- A sprung follower that holds a rotary switch at OFF and ON and throws it over between them. Distances count from the switch's axis.
- Star wheel, greased glass-filled nylon: four points with crests at 9.1 mm. Each valley lies between two convex arcs of 5.4 mm radius, centred 1.6 mm out and 4.3 mm to either side.
- Two springs side by side, 6.4 mm across and 7.4 mm between centres, stand against a wall at 23.2 mm. They are 13.5 mm long at rest and 10 mm over a crest, where each gives 68 N.
- Housing: guides 17.6 mm apart from 7.3 mm outwards; 6.8 mm between deck and lid. A rib about 1 mm thick stands between the springs, from the wall in to 18.9 mm.
- It slides straight in and out at every operation and must not jam.
- Two per switch, 100,000 a year.

The part slides on glass-filled nylon under load, so I mould it in acetal, which runs on it with low friction and little wear.

The nose has a 2 mm radius. It rests on both flanks of the valley and stays about 0.75 mm clear of the bottom, so the wheel has no play against the nose. The part itself has 0.2 mm on each side in its guides, and with the nose's centre 7.6 mm from the axis this lets the wheel stray up to 0.2 / 7.6 = 0.026 rad, or 1.5°, from centre at rest. Over a crest the nose moves back 3.5 mm.

Both springs push on a crosspiece 2.4 mm thick. At the crest each bends it beside the nose with 68 x 1.7 = 116 N mm, which gives 116 / (6 x 2.4² / 6) = 20 MPa. Acetal yields near 65.

Two tails 1.6 mm thick run back along the guides. They make the guided length 12 mm on a width of 17.2 mm, against tilting when the star pushes from one side. A 0.8 mm web keeps the springs apart. It stops 4.2 mm short of the tails' ends to make way for the housing's rib, and at full travel 0.3 mm is left there and at the wall.

The part in OpenSCAD (millimetres):

```openscad
// Detent.

$fn = 96;

FIT = 0.2;
WALL = 1.8;
WIDTH = 50;
FLANK_AT = [1.6, 4.3];
FLANK_R = 5.4;
DETENT_R = 2;
DETENT_W = 17.2;
DETENT_T = 6;
DETENT_FACE = 7.3;
DETENT_SEAT = 9.7;
DETENT_END = 19.3;
DETENT_Y = 3.7;  // two springs each, side by side
DETENT_X = FLANK_AT[0] + sqrt(pow(FLANK_R + DETENT_R, 2) - pow(FLANK_AT[1], 2));
DETENT_WALL = WIDTH / 2 - WALL;
GUSSET_L = 4.2;
DETENT_SPRING = [1, 6.4, 6.5, 17, DETENT_WALL - DETENT_SEAT];
eps = 0.01;

// A rectangle given by its edges.
module span(x0, x1, y0, y1) {
    translate([x0, y0]) square([x1 - x0, y1 - y0]);
}

module rounded_rectangle(w, h, r) {
    offset(r = r) square([w - 2 * r, h - 2 * r], center = true);
}

module plan() {
    difference() {
        // the nose runs into the face with a fillet on each side
        offset(r = -1) offset(delta = 1) {
            translate([DETENT_X, 0]) circle(DETENT_R);
            span(DETENT_FACE, DETENT_END, -DETENT_W / 2, DETENT_W / 2);
        }
        for (y = [-DETENT_Y, DETENT_Y])
            translate([DETENT_END, y])
                rounded_rectangle(2 * (DETENT_END - DETENT_SEAT), DETENT_SPRING[1] + FIT, 0.3);
        span(DETENT_END - GUSSET_L, DETENT_END + eps, -DETENT_Y, DETENT_Y);
    }
}

linear_extrude(DETENT_T, center = true) plan();
```
